A small racing drone carries its camera cage on this level part, above the electronics. Datum: centre of the part's top face, x sideways, y rearward, mm.

- Below it stand four M2-threaded posts, 3.5 mm across, at (±18.3, 0) and (0, ±18.3).
- Two upright cage plates, 1.5 mm thick, have inner faces at x = ±10. Each has a slot 6.5 mm long in y and 1.6 mm high, centred on y = 0. The part must reach the outer posts through these slots.
- Three cross bars, 19.9 to 20 mm long, are screwed between the plates. Two of them, 3.5 mm across, lie on the part at y = ±9.5.
- The cage must sit without play.
- Plugs 5 x 3 mm pass from the camera to the electronics.
- Crash: 60 N on the cage, 24.2 mm up, from above, front or side.
- Make 3,000 a year.

The 1.6 mm slots fix the sheet at 1.5 mm. Carbon-epoxy, drilled and routed, gives the strength at that thickness. A side blow puts 60 × 25 / 36.6 = 41 N on one outer post. At the shoulder, 8 mm inboard, the 6.4 mm tongue is cut to 6.1 mm by its corner reliefs, so it sees 143 MPa of 600.

Play is removed by making the shoulders 20.1 mm apart, wider than the bars are long. The cage screws then spring the plates onto the shoulders before the bars seat. The shoulders bear only out to 5 mm from the middle and slope back 0.3 mm beyond, which leaves the plates room to bend before the bars at 9.5 mm.

The outline is a diamond with a 4.8 mm ear at each post. Two triangular windows pass the plugs and save mass. A 5.2 mm bar between them ties the two tongues together.

The part in CadQuery (millimetres):

```python
"""Deck, top face up. The origin is the centre of its underside, PLATE_T below the brief's datum."""

import math

import cadquery as cq

PLATE_T = 1.5  # deck and side plates
RELIEF_D = 0.8  # drilled relief in the inside corners of slots and tongues
RELIEF_OFFSET = 0.25  # from each edge of the corner to its centre
PINCH = 0.05  # at each side plate
SCREW_HOLE = 2.2  # ISO 273 fine
STANDOFF_L = 20
UPRIGHT_R = 18.3  # the uprights, the four posts below, stand in a diamond
EAR_D = 4.8  # deck round each upright
DECK_SHOULDER_Y = 8
DECK_LAND_Y, DECK_BACK_OFF = 5, 0.3
DECK_WAIST, DECK_WAIST_R = (4, 14.5), 15
DECK_CORNER_R = 1
SIDE_EAR_ARC, END_EAR_ARC = 81, 70  # degrees from an ear's tip to its flank
TONGUE_W, TONGUE_END = 6.4, 13  # the side arms pass through the side plates, then taper to their ears
DECK_BAR_W = 5.2
DECK_WINDOW_W, DECK_WINDOW_APEX, DECK_WINDOW_R = 10.5, 13.5, 1
CAGE_IN = STANDOFF_L / 2
SHOULDER_X = CAGE_IN + PINCH
UPRIGHTS = [(UPRIGHT_R, 0), (0, UPRIGHT_R), (-UPRIGHT_R, 0), (0, -UPRIGHT_R)]


def corners_at(body, points):
    """The body's upright edges that lie nearest to the points."""
    uprights = body.edges("|Z")
    return body.newObject(
        [uprights.edges(cq.selectors.NearestToPointSelector((x, y, PLATE_T / 2))).val() for x, y in points]
    )


def all_quadrants(x, y):
    return [(x, y), (-x, y), (-x, -y), (x, -y)]


bar = DECK_BAR_W / 2
land, shoulder = (SHOULDER_X, DECK_LAND_Y), (SHOULDER_X - DECK_BACK_OFF, DECK_SHOULDER_Y)
window = (
    cq.Workplane("XY")
    .polyline([(-DECK_WINDOW_W / 2, bar), (DECK_WINDOW_W / 2, bar), (0, DECK_WINDOW_APEX)])
    .close()
    .extrude(PLATE_T)
    .edges("|Z")
    .fillet(DECK_WINDOW_R)
)

ear_r = EAR_D / 2
ear_tip = UPRIGHT_R + ear_r
side_angle, end_angle = math.radians(SIDE_EAR_ARC), math.radians(90 - END_EAR_ARC)
side_ear = (UPRIGHT_R + ear_r * math.cos(side_angle), ear_r * math.sin(side_angle))
end_ear = (ear_r * math.cos(end_angle), UPRIGHT_R + ear_r * math.sin(end_angle))
flank = [side_ear, (TONGUE_END, TONGUE_W / 2), (SHOULDER_X, TONGUE_W / 2), land, shoulder, DECK_WAIST, end_ear]
# the flank in each quadrant, counterclockwise
flank_1 = flank
flank_2 = [(-x, y) for x, y in reversed(flank)]
flank_3 = [(-x, -y) for x, y in flank]
flank_4 = [(x, -y) for x, y in reversed(flank)]

deck = (
    cq.Workplane("XY")
    .polyline(flank_1)
    .threePointArc((0, ear_tip), flank_2[0])
    .polyline(flank_2[1:], includeCurrent=True)
    .threePointArc((-ear_tip, 0), flank_3[0])
    .polyline(flank_3[1:], includeCurrent=True)
    .threePointArc((0, -ear_tip), flank_4[0])
    .polyline(flank_4[1:], includeCurrent=True)
    .threePointArc((ear_tip, 0), flank_1[0])
    .close()
    .extrude(PLATE_T)
)
deck = corners_at(deck, all_quadrants(*DECK_WAIST)).fillet(DECK_WAIST_R)
deck = corners_at(deck, all_quadrants(*shoulder)).fillet(DECK_CORNER_R)

reliefs = (
    cq.Workplane("XY")
    .pushPoints(all_quadrants(SHOULDER_X + RELIEF_OFFSET, TONGUE_W / 2 + RELIEF_OFFSET))
    .circle(RELIEF_D / 2)
    .extrude(PLATE_T)
)
screw_holes = cq.Workplane("XY").pushPoints(UPRIGHTS).circle(SCREW_HOLE / 2).extrude(PLATE_T)

result = (
    deck.cut(reliefs)
    .cut(window)
    .cut(window.rotate((0, 0, 0), (0, 0, 1), 180))
    .cut(screw_holes)
)
```
